This case holds a toy carousel's upright motor and two plug sockets in the base. With the shaft axis and table as datum, the motor (24.4 mm across, 12.3 mm tall, 6.4 × 1.6 mm boss) has its top face at 19 mm, and at its foot a terminal, 6 mm wide and 2 mm tall, whose tags reach 16.2 mm in front and are wired to the sockets; the sockets, brass tubes 3.2 × 25.4 mm, lie crosswise 25 mm up, 17.5 and 27.5 mm in front, and take 2.5 mm plugs from either side; a floor at 6.7 mm has six 4 mm hooks with 0.7 mm barbs 7 mm up, on both sides with their outer faces 13.2 mm from the axis, at 9 mm behind and 9 and 26 mm in front, two cheeks that hold the terminal (9.2 mm across both, 3 mm high, 12.2 to 14.6 mm in front), and two cradles that carry the sockets (8 mm to each side, 15.2 to 29.8 mm in front); and the base's facing walls, 30 mm apart and 30 mm long, centred on the axis, have 4.1 mm grooves (3 mm mouth, centred 2.2 mm in) at 18.75 mm. A 15 mm flange spins above 26.5 mm, a child's press brings 550 N mm, and 20,000 are needed yearly.

The case slides in from the front and has to resist tilting. Each side has a 28 mm rail, 4.0 mm thick, with two pads of 4.2 mm set 15 mm apart. The pads grip, and the rest slips, so a hand can push it home until two ears meet the walls' front ends. Across the rails, 550 N mm becomes about 550 / 30 = 18 N a side.

The body is 29.8 mm wide with 1.5 mm walls. Its roof ends at 20.7 mm, well below the spinning flange; only the front rises, to 28.2 mm, to enclose the sockets. Four ribs hold the motor 0.1 mm tight, because gripping it all round would need too much force. The 2.8 mm plug holes are smaller than the 3.2 mm tubes, so the tubes can't escape.

ABS keeps a thin box true, and one injection moulding combines rails, ribs and windows. The mould parts through the rails; side slides form the six hook windows and the plug holes.

The model, in FreeCAD:

```python
"""Motor housing. Hangs by two rails in the grooves of the base's walls, and slides in as far as its ears. Ribs grip the can; the head in front holds
two sockets between its walls, which take a plug from either side. The floor hooks into six windows."""

from math import radians, tan
import FreeCAD as App
import Part
from FreeCAD import Vector

GRID = 15
HALF = GRID / 2
EDGE = 0.3  # radius on outer edges
DRAFT = 0.5  # on deep walls, but not on the rails, which grip
SLOPE = tan(radians(DRAFT))
WALL = 1.5
AXLE_D = 4
GROOVE_D = 4.1
GROOVE_SINK = 2.2  # face to the groove's centre
GRIP = 0.1  # interference of pads and ribs
PEG_D = GROOVE_D + GRIP
PEG_NECK = 2.8
PEG_HEIGHT = 2.6
PAD_L, PAD_RAMP = 2.4, 0.5  # rails are tight only at short pads, and slide at 20 to 30 N
LEAD_IN = 0.4
PLAY = 0.2  # between moulded faces that run or slip
CAN_D = 24.4
CAN_H = 12.3
BOSS_D = 6.4
MAGNET_H = 7.5
SOCKET_Y, SOCKET_PITCH, SOCKET_Z = -22.5, 10, 25
SOCKET_BORE = 2.6
PLUG_HOLE_D = SOCKET_BORE + PLAY
CASE_W, CASE_TOP, CASE_ROOF = 29.8, 20.7, 1.7
CASE_FRONT, HEAD_TOP = -32, 28.2
CASE_FILLET, ROOM_CORNER = 0.8, 1.2  # inside corners: at the roofs and the head's foot, and between the walls
CASE_RIB_W, CASE_RIB_L = 1.2, 2.5
CASE_GATEWAY = 12  # under the partition, for the motor's terminal and leads
RAIL_L, RAIL_ROOT = 28, 1
EAR, EAR_X, EAR_Z = (3, 3, 1.6), 16, 21  # the stop at the front of each rail
CASE_NOTCH_X, CASE_NOTCH = 8.5, (1.2, 2, 1)
HOOK_Y, HOOK_W, HOOK_L = (9, -9, -26), 4, 7
HOOK_LAND = 0.5
HOOK_RAMP = 1.7
HOOK_PLAY = 0.1
MOTOR_FACE = CASE_TOP - CASE_ROOF
CASE_BOTTOM = MOTOR_FACE - CAN_H
CASE_ROOM = CASE_W - 2 * WALL
RAIL_Z = GRID + HALF / 2
X, Y, Z = Vector(1, 0, 0), Vector(0, 1, 0), Vector(0, 0, 1)


def strip(length, pads):
    """The long head of a rail, along y on z = 0 and pointing up: it slips in a groove, and is tight only at its pads."""
    end, slip, tight = length / 2, AXLE_D / 2, PEG_D / 2
    pad = [(slip, -PAD_L / 2 - PAD_RAMP), (tight, -PAD_L / 2), (tight, PAD_L / 2), (slip, PAD_L / 2 + PAD_RAMP)]
    outline = [(0, -end), (slip - LEAD_IN, -end), (slip, LEAD_IN - end), *[(r, middle + y) for middle in pads for r, y in pad],
               (slip, end - LEAD_IN), (slip - LEAD_IN, end), (0, end), (0, -end)]
    profile = Part.Face(Part.makePolygon([Vector(x, y, GROOVE_SINK) for x, y in outline]))
    bar = profile.revolve(Vector(0, 0, GROOVE_SINK), Y, 360)
    neck = Part.makeBox(PEG_NECK, length, GROOVE_SINK, Vector(-PEG_NECK / 2, -end, 0))
    above = Part.makeBox(2 * PEG_D, 2 * length, PEG_D, Vector(-PEG_D, -length, PEG_HEIGHT))
    return bar.fuse(neck).cut(above).removeSplitter()


def case_plan(width, front, back, z, corner=LEAD_IN):
    """The outline of a rectangle with round corners."""
    x, y_front, y_back = width / 2 - corner, front + corner, back - corner
    centres = [(x, y_back), (-x, y_back), (-x, y_front), (x, y_front)]
    arcs = [Part.makeCircle(corner, Vector(cx, cy, z), Z, 90 * i, 90 * i + 90) for i, (cx, cy) in enumerate(centres)]
    edges = []
    for arc, following in zip(arcs, arcs[1:] + arcs[:1]):
        edges += [arc, Part.makeLine(arc.valueAt(arc.LastParameter), following.valueAt(following.FirstParameter))]
    return Part.Wire(edges)


def drafted(width, front, back, z, height, corner=LEAD_IN):
    """A block on a case plan, which narrows by the draft away from z; a negative height goes down."""
    inset = abs(height) * SLOPE
    far = case_plan(width - 2 * inset, front + inset, back - inset, z + height, corner - inset)
    return Part.makeLoft([case_plan(width, front, back, z, corner), far], True, True)


def round_top(block, radius):
    top = block.BoundBox.ZMax
    return block.makeFillet(radius, [e for e in block.Edges if e.CenterOfMass.z > top - 0.01])


def motor_room(z):
    return drafted(CASE_ROOM, -CASE_ROOM / 2, CASE_ROOM / 2, z, MOTOR_FACE - z, ROOM_CORNER)


def socket_room(z):
    return drafted(CASE_ROOM, CASE_FRONT + WALL, -CASE_W / 2, z, HEAD_TOP - WALL - z, ROOM_CORNER)


def hook_windows():
    width, height = HOOK_W + 2 * PLAY, HOOK_LAND + HOOK_RAMP + PLAY
    return [Part.makeBox(2 * CASE_W, width, height, Vector(-CASE_W, y - width / 2, CASE_BOTTOM + HOOK_L - HOOK_PLAY)) for y in HOOK_Y]


def ears():
    return [Part.makeBox(*EAR, Vector(x - EAR[0] / 2, -GRID - EAR[1], EAR_Z - EAR[2] / 2)) for x in (-EAR_X, EAR_X)]


def rib_plan(z, inset):
    middle, length, width = CASE_ROOM / 2 - WALL / 2, CASE_RIB_L / 2 - inset, CASE_RIB_W / 2 - inset
    corners = [(-length, -width), (length, -width), (length, width), (-length, width), (-length, -width)]
    return Part.makePolygon([Vector(middle + x, y, z) for x, y in corners])


head, stops, rib_foot = strip(RAIL_L, [-HALF, HALF]), ears(), MOTOR_FACE - MAGNET_H

rib = Part.makeLoft([rib_plan(rib_foot, MAGNET_H * SLOPE), rib_plan(MOTOR_FACE, 0)], True, True)
can = Part.makeCylinder((CAN_D - GRIP) / 2, MAGNET_H, Vector(0, 0, rib_foot))
can_lead_in = Part.makeCone(CAN_D / 2 + LEAD_IN, (CAN_D - GRIP) / 2, WALL, Vector(0, 0, rib_foot))
ribs = [rib.rotated(Vector(0, 0, 0), Z, angle).cut(can).cut(can_lead_in) for angle in (0, 90, 180, 270)]

rooms = [round_top(room, CASE_FILLET) for room in (motor_room(CASE_BOTTOM), socket_room(CASE_BOTTOM))]

blend_x = CASE_W / 2 - LEAD_IN
blend_y, blend_z = CASE_FILLET - CASE_ROOM / 2 - WALL * SLOPE, CASE_TOP + CASE_FILLET
blend = Part.makeBox(2 * blend_x, WALL, WALL, Vector(-blend_x, blend_y - WALL, blend_z - WALL))
blend = blend.cut(Part.makeCylinder(CASE_FILLET, 2 * CASE_W, Vector(-CASE_W, blend_y, blend_z), X))

plan = case_plan(CASE_W, CASE_FRONT, CASE_W / 2, RAIL_Z)
part = Part.Face(plan).extrude(Vector(0, 0, CASE_TOP - RAIL_Z))
part = part.fuse(drafted(CASE_W, CASE_FRONT, CASE_W / 2, RAIL_Z, CASE_BOTTOM - RAIL_Z))
part = part.fuse(round_top(drafted(CASE_W, CASE_FRONT, -CASE_ROOM / 2, CASE_TOP, HEAD_TOP - CASE_TOP), EDGE)).removeSplitter()
part = part.multiFuse(stops + [blend]).removeSplitter()
part = part.cut(rooms).removeSplitter()

floor = min(part.Faces, key=lambda face: face.CenterOfMass.z)
rims = [wire for wire in floor.Wires if not wire.isSame(floor.OuterWire)]
part = part.makeChamfer(EDGE, [edge for rim in rims for edge in rim.Edges])

part = part.cut(drafted(CASE_GATEWAY, -CASE_W / 2 - WALL, -CAN_D / 2, CASE_BOTTOM, rib_foot - CASE_BOTTOM))
part = part.cut(hook_windows())
for side in (1, -1):
    for y in (SOCKET_Y - SOCKET_PITCH / 2, SOCKET_Y + SOCKET_PITCH / 2):
        mouth, inward = Vector(side * CASE_W / 2, y, SOCKET_Z), Vector(-side, 0, 0)
        part = part.cut(Part.makeCylinder(PLUG_HOLE_D / 2, 2 * WALL, mouth, inward))
        part = part.cut(Part.makeCone(PLUG_HOLE_D / 2 + LEAD_IN, PLUG_HOLE_D / 2, LEAD_IN, mouth, inward))
part = part.multiFuse(ribs).removeSplitter()

root = Part.makeBox(PEG_NECK, RAIL_L, RAIL_ROOT, Vector(-PEG_NECK / 2, -RAIL_L / 2, -RAIL_ROOT))
rail = head.fuse(root).removeSplitter()
for side in (1, -1):
    place = App.Placement(Vector(side * GRID, 0, RAIL_Z), App.Rotation(Y, side * 90))
    part = part.fuse(rail.transformed(place.toMatrix()))

part = part.cut(Part.makeCylinder((BOSS_D + PLAY) / 2, CASE_ROOF, Vector(0, 0, MOTOR_FACE)))
for x in (-CASE_NOTCH_X, CASE_NOTCH_X):
    part = part.cut(Part.makeBox(*CASE_NOTCH, Vector(x, CASE_W / 2, CASE_TOP) - Vector(*CASE_NOTCH) * 0.5))

result = part.removeSplitter()
Part.show(result)
```
